Until a motor is wired up, its power connector needs a cover that keeps out dirt and takes knocks in transit, goes on and off by hand, and is then thrown away. From the underside of the connector's flange, the flange is 41.3 mm square and 3.2 mm thick, with four screw heads, 5.6 mm wide and 2.4 mm high, at 31.75 mm spacing; a round barrel with a 34.9 mm outside thread rises from it to 22.2 mm. Under the flange, a gasket of the same square, squeezed to 0.8 mm, keeps it off the motor. The thread must not be marked, and the yearly need is 6,000.

It has to be cheap, soft and a little springy, so I mould it in LDPE, with 1.2 mm walls and half a degree of draft.

The outside is a square box, 44.4 mm wide and 23.5 mm high. Its mouth is 42 mm inside and slips over the flange with 0.35 mm a side, so the screws and the flange's edge are covered too. The box itself doesn't grip. A round sleeve, 10 mm long, hangs from the roof inside and holds the thread instead.

At the roof the sleeve's radius is 0.2 mm smaller than the thread's. It opens toward its end until it is 0.25 mm larger, so it finds the barrel by itself and tightens as it goes on. With a wall of about 1 mm it stretches easily and can't hurt the thread. The barrel's end meets the roof and stops the cover.

The model, in build123d:

```python
"""Power dust cover, from its mouth up; when it is on, the mouth lies 0.1 mm below the underside of the connector's flange."""

from build123d import *

POWER = dict(flange=41.3, holes=31.75, thread=34.9, shell=31.8)  # MS3102A22-22P, 1 3/8-18 UNEF
COVER_H, COVER_WALL, COVER_R, COVER_DRAFT, SLEEVE_L = 23.5, 1.2, 4, 0.5, 10


def section(points):
    """Half of a round piece, from its corners (radius, z)."""
    with BuildSketch(Plane.XZ) as half:
        Polygon(*points, align=None)
    return half.sketch


def level(builder, z, within=0.01):
    return builder.edges().filter_by_position(Axis.Z, z - within, z + within)


def cover_width(size):
    return size["flange"] + 2 * COVER_WALL + 0.7


size = POWER

width, roof, grip = cover_width(size), COVER_H - COVER_WALL, size["thread"] / 2 - 0.2
with BuildPart() as cover:
    with BuildSketch():
        RectangleRounded(width, width, COVER_R)
    extrude(amount=COVER_H, taper=COVER_DRAFT)
    fillet(cover.faces().sort_by(Axis.Z)[-1].edges(), 2)
    with BuildSketch():
        RectangleRounded(width - 2 * COVER_WALL, width - 2 * COVER_WALL, COVER_R - COVER_WALL)
    extrude(amount=roof, taper=COVER_DRAFT, mode=Mode.SUBTRACT)
    fillet(level(cover, roof), 0.8)
    revolve(section([(grip, roof), (grip, roof - 3), (grip + 0.15, roof - SLEEVE_L + 0.5), (grip + 0.45, roof - SLEEVE_L), (grip + 1, roof - SLEEVE_L), (grip + 1.15, roof)]), Axis.Z)

result = cover.part
```
